This piece hangs a 381 g wind mobile from whatever the buyer has, and carries everything below it.

- Goes over a nail, screw hook or twig up to 10 mm thick, by hand.
- Carries one closed ring of 1.5 mm wire, 6.5 mm inside, fixed to the mobile's top arm. The ring is already finished and can't be opened, so it must be let in at assembly.
- The ring must not escape when the mobile is lifted, and must rock freely.
- Support and ring hang in one plumb line.
- Bears a 35 N pull plus 3.7 N of weight without opening.
- No taller than 120 mm, to save headroom.
- Outdoors under a roof; aged-copper colour.
- 5,000 a year.

One wire can do both jobs: a crook above and an eye below. I use 2.7 mm S355 wire, bent on a wire former in one plane, then copper plated, darkened and lacquered.

The crook has an 11 mm centre-line radius, so it is 19 mm inside, and its mouth is 12 mm for the 10 mm twig. Bending there is 39 × 11 / 1.93 = 222 MPa, about 250 MPa with the curve and direct pull, against a yield of 355 MPa.

The bends between crook and eye keep the shank close to the load line, so the crook stays the worst section. The hook hangs about 102 mm tall.

The eye is 3.9 mm inside, loose on 1.5 mm wire. It leaves the former open, takes the ring, and is squeezed cold to the shape drawn here. The remaining gap is under 1 mm, so the ring can't pass. Both ends are chamfered 0.4 mm.

CAD program (FreeCAD, mm):

```python
"""Top hook. Drawn from the crook's tip and leaning 16 degrees: as it hangs, the eye is plumb below the crook."""

from math import copysign, cos, radians, sin

import FreeCAD as App
import Part
from FreeCAD import Vector

HOOK_WIRE = 2.7
HOOK_CHAMFER = 0.4
CROOK_R, CROOK_TIP, EYE_R, EYE_TIP = 11, 6, 3.3, 5
EYE_SHUT = 216


def wire_line(path):
    """The centre line of a path, in the XZ plane, from the origin upward."""
    edges = []
    x, z, way = 0, 0, radians(90)
    for step in path:
        start = Vector(x, 0, z)
        if isinstance(step, tuple):
            turn, radius = radians(step[0]), copysign(step[1], step[0])
            cx, cz = x - radius * sin(way), z + radius * cos(way)
            middle, way = way + turn / 2, way + turn
            x, z = cx + radius * sin(way), cz - radius * cos(way)
            through = Vector(cx + radius * sin(middle), 0, cz - radius * cos(middle))
            edges.append(Part.Arc(start, through, Vector(x, 0, z)).toShape())
        else:
            x, z = x + step * cos(way), z + step * sin(way)
            edges.append(Part.LineSegment(start, Vector(x, 0, z)).toShape())
    return Part.Wire(edges)


def top_hook_path(eye=EYE_SHUT):
    return [CROOK_TIP, (-240, CROOK_R), (40, 12), 61, (-30, 8), 3.5, (eye, EYE_R), EYE_TIP + radians(EYE_SHUT - eye) * EYE_R]


diameter = HOOK_WIRE
path = top_hook_path()
end_chamfer = HOOK_CHAMFER

line = wire_line(path)
profile = Part.Wire([Part.makeCircle(diameter / 2)])
wire = line.makePipeShell([profile], True, False, 1)
if end_chamfer:
    ends = [face for face in wire.Faces if isinstance(face.Surface, Part.Plane)]
    wire = wire.makeChamfer(end_chamfer, [edge for face in ends for edge in face.Edges])

result = wire
Part.show(result)
```
